A drone's propeller has two loose blades that fold back when they hit something. They lie between two plates, and this part is the lower one. Heights are in mm from the shoulder of the drive neck; x runs along the hub.

- Drive: a spigot 4 across with flats 3 apart, 2.9 high, tapering 0.5 degrees. Peak torque 5.1 mN m.
- Blades: roots of 3.1 radius and 2.4 thick, with 2.6 bores, turning about axes at x ±6.7. They lie from 3.8 to 6.3.
- Each blade pulls outward with 9 N at full speed.
- From 3.7 outside its axis each blade's wing hangs lower than its root, beside this plate. Folded back by 90 degrees, it must stop against the plate's edge.
- Upper plate: underside at 6.3, with a central post 5.2 across that comes down to 3.8, and pockets above the blade axes up to 7.0, 2.4 across.
- A 1.4 mm screw passes down the middle into the spigot.
- Under the hub is a rim, radius 6.6 to 8.3, top at -0.3.
- Yearly need 800,000.

The pins are moulded on, which saves eight separate parts on every drone. Each is 2.35 mm across, against a bore of 2.6 mm, so the blade swings freely. Even if the upper plate gave no help, 9 N at 1.25 mm above the plate would bend the pin to only 9 x 1.25 / 1.27 = 9 MPa, which is light work for ABS. In fact the tip reaches 0.6 mm into the upper plate as well.

The plate is 1.2 mm thick and 7 mm wide with round ends, and widens a little in the middle, where the blades stop when they fold back. Below it a boss, 6.2 mm across at its foot, surrounds the spigot. Its socket has the same two flats with 0.04 mm of clearance per side, and the same taper, so the hub fits closely and still comes off for a change of blades.

A 1.6 mm hole lets the screw through. The piece is injection moulded, with boss and socket formed by the core.

The model, in FreeCAD:

```python
"""Lower hub, drawn at its height on the rotor: the shoulder of the drive neck, from which the brief measures, is at z = 15."""

import math
import FreeCAD as App
import Part
from FreeCAD import Vector

RIB_DRAFT = 0.5
SMALL = 1.4  # thread-forming screws
CLEAR = {SMALL: 1.6}
NECK_D, NECK_FLATS, NECK_Z, SPIGOT_Z = 4, 3, 15, 17.9
HUB_W, HUB_PIN_X, HUB_PIN_D = 7, 6.7, 2.4
HUB_Z = (17.6, 18.8, 21.3, 22.8)  # faces of the lower and the upper plate
HUB_BOSS_D = 6.2
MIRROR = (1, -1)
CORNER_R = 0.001  # least radius of the plate's inner corners, which open into cones


def tan(degrees):
    return math.tan(math.radians(degrees))


def both(half):
    """A whole outline from its half on +x."""
    return [*half, *[(-p[0], *p[1:]) for p in reversed(half) if p[0]]]


def peg(x, y, tip, root, d, draft=RIB_DRAFT):
    """An upright boss or core pin, d across at its tip and wider toward its root."""
    length = abs(root - tip)
    base, axis = Vector(x, y, tip), Vector(0, 0, root - tip)
    if draft:
        return Part.makeCone(d / 2, d / 2 + length * tan(draft), length, base, axis)
    return Part.makeCylinder(d / 2, length, base, axis)


def plate_outline(inset, z):
    """The slot with its wider middle, drawn in by inset."""
    (x1, y1), (x2, y2) = (2.6, 4.2), (3.6, 3)
    slant = math.hypot(x2 - x1, y1 - y2)
    nx, ny = (y1 - y2) / slant, (x2 - x1) / slant
    edge_y = HUB_W / 2 - inset

    # arc in the inner corner between the slot and the slanted side
    r = inset + CORNER_R
    cy = HUB_W / 2 + CORNER_R
    cx = x1 + (CORNER_R - ny * (cy - y1)) / nx
    middle = math.hypot(nx, ny + 1)

    points = both([
        (HUB_PIN_X, edge_y),
        (cx, edge_y),
        (cx - r * nx / middle, cy - r * (ny + 1) / middle),
        (cx - r * nx, cy - r * ny),
        (x1 - inset * (1 - ny) / nx, y1 - inset),
    ])
    edges = []
    for side in MIRROR:
        p = [Vector(side * x, side * y, z) for x, y in points]
        end = Vector(-side * (HUB_PIN_X + edge_y), 0, z)
        start = Vector(-side * HUB_PIN_X, -side * edge_y, z)
        edges += [
            Part.LineSegment(p[0], p[1]).toShape(),
            Part.Arc(p[1], p[2], p[3]).toShape(),
            Part.LineSegment(p[3], p[4]).toShape(),
            Part.LineSegment(p[4], p[5]).toShape(),
            Part.LineSegment(p[5], p[6]).toShape(),
            Part.Arc(p[6], p[7], p[8]).toShape(),
            Part.LineSegment(p[8], p[9]).toShape(),
            Part.Arc(p[9], end, start).toShape(),
        ]
    return Part.Wire(edges)


def neck_socket(grow):
    """The drafted socket for the neck: a cone between two flats."""
    height = SPIGOT_Z - NECK_Z
    inset = height * tan(RIB_DRAFT)
    r, flat = NECK_D / 2 + grow, NECK_FLATS / 2 + grow
    cone = Part.makeCone(r, r - inset, height, Vector(0, 0, NECK_Z))
    cone.rotate(Vector(0, 0, 0), Vector(0, 0, 1), 90)  # seam outside the flats
    x = -(NECK_D + 2) / 2
    section = Part.makePolygon([
        Vector(x, -flat, NECK_Z),
        Vector(x, flat, NECK_Z),
        Vector(x, flat - inset, SPIGOT_Z),
        Vector(x, -flat + inset, SPIGOT_Z),
        Vector(x, -flat, NECK_Z),
    ])
    return cone.common(Part.Face(section).extrude(Vector(NECK_D + 2, 0, 0)))


plate_inset = (HUB_Z[1] - HUB_Z[0]) * tan(1)
hub = Part.makeLoft([plate_outline(0, HUB_Z[0]), plate_outline(plate_inset, HUB_Z[1])], True, True)
hub = hub.fuse(peg(0, 0, NECK_Z, HUB_Z[0], HUB_BOSS_D, 3))

for side in MIRROR:
    pin = peg(side * HUB_PIN_X, 0, HUB_Z[2] + 0.6, HUB_Z[1], HUB_PIN_D - 0.05)
    tip_edges = [e for e in pin.Edges if e.BoundBox.ZMin > HUB_Z[2]]
    hub = hub.fuse(pin.makeChamfer(0.3, tip_edges))

hub = hub.cut(neck_socket(0.04))
hub = hub.cut(peg(0, 0, NECK_Z, HUB_Z[2], CLEAR[SMALL], 0))

result = hub.removeSplitter()
Part.show(result)
```
